The foot joins a saltwater fishing reel to the rod: the reel seat's two hoods grip its ends, and the reel's frame stands on its middle.

- Reel seats for 20 to 26 mm, whose hoods take a foot 70 mm long and 19 mm wide with narrowed ends.
- The frame, of cast aluminium, offers a hollow cylindrical saddle of 14 mm radius, 25 mm along the rod and 18 mm across. There is metal to fix into between 6 and 12 mm either side of its middle, along the rod; between those it is hollow.
- Nothing may stand proud on the rod's side.
- The hand pulls with 150 N at the knob, 116 mm to one side of the foot's middle: a moment of 17 N m.
- Bare metal rubs here in salt water, so no coating can be relied on.
- 30,000 a year.

Coatings would wear through under the hoods, so the foot is bare 316 stainless, blanked from 2 mm sheet, pressed and polished. It is arched across with a 12 mm inside radius, which suits seats of 20 to 26 mm and gives the 14 mm back that the saddle wants. The arch also stiffens it: at full width the section is 6.7 mm deep, from 2 mm sheet.

The ends taper over the last 11 mm to 13 mm wide, with rounded corners, to enter the hoods.

Four M2.5 countersunk screws hold it, in two rows 18 mm apart, so each lands 9 mm from the middle, in solid metal. They splay 23 degrees to either side, square to the arch, so that each head seats evenly. The countersinks are 5.5 mm across, wider than the 4.7 mm heads, and let them sink level with the hollow face. The holes are drilled after pressing, so the arch doesn't distort them.

The model, in CadQuery:

```python
"""Foot. z = 0 is the crest of its back."""

import cadquery as cq

SCREW_HOLE = 2.9
FOOT_L, FOOT_W, FOOT_T, FOOT_R = 70, 19, 2, 12
FOOT_TIP_W, FOOT_TAPER = 13, 11
FOOT_PITCH = 18
FOOT_SPLAY = 23
FOOT_SINK = 5.5


def foot_plan():
    end, full = FOOT_L / 2, FOOT_L / 2 - FOOT_TAPER
    half = [(full, -FOOT_W / 2), (end, -FOOT_TIP_W / 2), (end, FOOT_TIP_W / 2), (full, FOOT_W / 2)]
    return half + [(-x, -y) for x, y in half]


plan = (
    cq.Workplane("XY")
    .polyline(foot_plan()).close()
    .extrude(FOOT_R, both=True)
    .edges("|Z and (not (<X or >X))").fillet(15)
    .edges("|Z and (<X or >X)").fillet(2.5)
)

# The screw's axis runs outwards from the axis of the arch, its head inside.
screw = (
    cq.Workplane("XZ")
    .polyline([
        (0, FOOT_R - FOOT_T - 1),
        (FOOT_SINK / 2, FOOT_R - FOOT_T - 1),
        (FOOT_SINK / 2, FOOT_R),
        (SCREW_HOLE / 2, FOOT_R + (FOOT_SINK - SCREW_HOLE) / 2),
        (SCREW_HOLE / 2, FOOT_R + FOOT_T + 1),
        (0, FOOT_R + FOOT_T + 1),
    ])
    .close()
    .revolve(360, (0, 0), (0, 1))
)

result = (
    cq.Workplane("YZ", origin=(0, 0, -FOOT_R - FOOT_T))
    .circle(FOOT_R + FOOT_T)
    .circle(FOOT_R)
    .extrude(FOOT_L, both=True)
    .intersect(plan)
)
for x in (-FOOT_PITCH / 2, FOOT_PITCH / 2):
    for a in (FOOT_SPLAY, -FOOT_SPLAY):
        result = result.cut(
            screw.rotate((0, 0, 0), (1, 0, 0), a).translate((x, 0, -FOOT_R - FOOT_T))
        )
```
